A crane must be able to lift a 2,032 mm long block of four switchgear sections by one member along its roof.

- The crane's spreader has two vertical slings, 63.5 mm from either end of the block, with shackle pins up to 25 mm.
- Load: 2,400 N at each sling.
- Each 508 mm wide section offers two 3/8-inch bolts from above, 20.5 mm from its sides. All eight lie on one line along the block. Bolt heads have 20.5 mm flanges and are tightened with a socket.
- The sections' widths scatter, so a bolt can be 1.5 mm out of place.
- The roof steel under the bolts bends if the pull is offset: keep it within 20 mm of the bolt line.
- The member may rise 325 mm above the roof and may not project past the block's ends.
- Indoor; 500 a year.

Rolled angle already has what the lift needs: a foot to bolt down and an upright leg for the eyes. At 500 a year I saw S235 stock of 63.5 × 63.5 × 7.94 mm to the block's 2,032 mm, drill and spot-face it in a jig, and paint it.

The bolt holes lie 23 mm from the heel. That puts the pull, in the middle of the upright leg, 19 mm from the bolts, and leaves 4.8 mm between a bolt's flange and the leg. But the rolled angle's root has a radius of about 6.4 mm, so on the plain angle the flange runs some 1.5 mm onto it and can't seat flat. Each bolt hole therefore has a 24 mm spot face, level with the top of the foot, which keeps its full 7.94 mm; that also covers a bolt at the edge of its play. The holes are 13 mm, so 3/8-inch bolts have 1.7 mm all round for the sections' scatter.

Each eye is 32 mm wide, centred 34 mm above the roof, with 13.5 mm of steel over it. Shear there is 2,400 / (2 × 13.5 × 7.94) = 11 MPa. The offset bends the foot much harder: I estimate a local peak of about 136 MPa, still to be tested.

The part in OpenSCAD (millimetres):

```openscad
// Lift angle.

$fn = 96;

SECTIONS = 4;
WIDTH = 508;
LENGTH = SECTIONS * WIDTH;
LIFT_Y = 219;
LIFT_LEG = 63.5;
LIFT_T = 7.94;
LIFT_ROOT = 6.35;  // radius of the rolled angle's root
LIFT_BOLT_Y = 242;  // the bolts stand as near to the upright leg as a socket allows
LIFT_BOLT_X = 20.5;  // from a section's sides to its bolts
LIFT_HOLE = 13;  // takes up the scatter of four sections' widths
LIFT_SPOT = 24;  // spot face: seats a bolt's flange beside the root, even at the edge of its play
LIFT_EYE = 32;
LIFT_EYE_X = [LIFT_LEG, LENGTH - LIFT_LEG];
LIFT_EYE_Z = 34;

eps = 0.01;

// A distance from either side of a section.
function both(x) = [x, WIDTH - x];

module angle(leg, t, root, length) {
    fillet = [for (a = [270 : -360 / $fn : 180]) [t + root * (1 + cos(a)), t + root * (1 + sin(a))]];
    rotate([90, 0, 90])
        linear_extrude(length)
            polygon(concat([[0, 0], [leg, 0], [leg, t]], fillet, [[t, leg], [0, leg]]));
}

difference() {
    angle(LIFT_LEG, LIFT_T, LIFT_ROOT, LENGTH);

    for (s = [0 : SECTIONS - 1], x = both(LIFT_BOLT_X))
        translate([WIDTH * s + x, LIFT_BOLT_Y - LIFT_Y, 0]) {
            translate([0, 0, -eps])
                cylinder(d = LIFT_HOLE, h = LIFT_T + 2 * eps);
            // the spot face, level with the top of the foot
            translate([0, 0, LIFT_T])
                cylinder(d = LIFT_SPOT, h = LIFT_ROOT);
        }

    for (x = LIFT_EYE_X)
        translate([x, LIFT_T + eps, LIFT_EYE_Z])
            rotate([90, 0, 0])
                cylinder(d = LIFT_EYE, h = LIFT_T + 2 * eps);
}
```
